Side cover for an antenna mount, one on each face of a 6 mm frame. It keeps a sliding holder and a spring from falling out sideways, yet lets the antenna through.

From the antenna's axis, x rearward and y up: the frame is 48 x 48 mm, with a rear lobe of 8 mm radius at (23.5, -16), a 4 mm cut at the upper rear corner and a 1.5 mm relief in the lower edge. M2 threads are at (±21.5, 15) and (-21.5, -15). The spring ends in the lobe.

The holder is 31 mm square, from y = -16.5 to 14.5, with 2.5 mm corner cuts; its lower rear corner is missing. It moves 1.5 mm each way in x and y. The 25 mm antenna has a 27.2 mm ring with a tab reaching 14.5 mm, and is inserted with the holder centred. Frame and both covers enter a 9.2 mm groove. Quantity: 160 a year.

The hole is the real decision. At the corner of its travel the antenna's ring reaches 13.6 + 2.1 = 15.7 mm from the axis, so a 16 mm radius clears it. The tab, at 14.5 mm, also passes with the holder in the middle.

The same hole must still catch the holder. Its three remaining corners lie at least 19.5 mm from the axis and come no nearer than 17.4 mm when shifted, so the cover overlaps each of them by at least 1.4 mm.

Two covers and the 6 mm frame share a 9.2 mm groove, which allows 1.6 mm each; 1.5 mm sheet fits. The outline takes in the frame's rear lobe, and so closes the spring's slot.

All features go straight through, so the piece is laser cut from 6061-T6 with no further machining. Three 2.2 mm holes take the M2 screws.

The part in CadQuery (millimetres):

```python
"""Mount cheek."""

import math

import cadquery as cq

FRAME_W = 48
CHEEK_T = 1.5
CHEEK_HOLE = 32
LOBE, LOBE_R, FRAME_CORNER, RELIEF = (23.5, -16), 8, 4, (-14, 8, 1.5)
CHEEK_SCREWS = [(-21.5, 15), (21.5, 15), (-21.5, -15)]


def near(*points):
    first, *others = [cq.selectors.NearestToPointSelector((x, y, CHEEK_T / 2)) for x, y in points]
    for other in others:
        first = first + other
    return first


half, (relief_from, relief_to, relief) = FRAME_W / 2, RELIEF
lobe_top = (half, LOBE[1] + math.sqrt(LOBE_R**2 - (half - LOBE[0]) ** 2))

cheek = (
    cq.Workplane("XY")
    .moveTo(-half, -half)
    .lineTo(relief_from, -half)
    .lineTo(relief_from + 2 * relief, relief - half)
    .lineTo(relief_to, relief - half)
    .lineTo(relief_to + 2 * relief, -half)
    .lineTo(LOBE[0], LOBE[1] - LOBE_R)
    .threePointArc((LOBE[0] + LOBE_R, LOBE[1]), lobe_top)
    .lineTo(half, half - FRAME_CORNER)
    .lineTo(half - FRAME_CORNER, half)
    .lineTo(-half, half)
    .close()
    .extrude(CHEEK_T)
    .edges(near(lobe_top, (relief_from + 2 * relief, relief - half), (relief_to, relief - half)))
    .fillet(3.2)
    .faces(">Z")
    .workplane(origin=(0, 0, 0))
    .hole(CHEEK_HOLE)
    .faces(">Z")
    .workplane(origin=(0, 0, 0))
    .pushPoints(CHEEK_SCREWS)
    .hole(2 * 1.1)
)

result = cheek
```
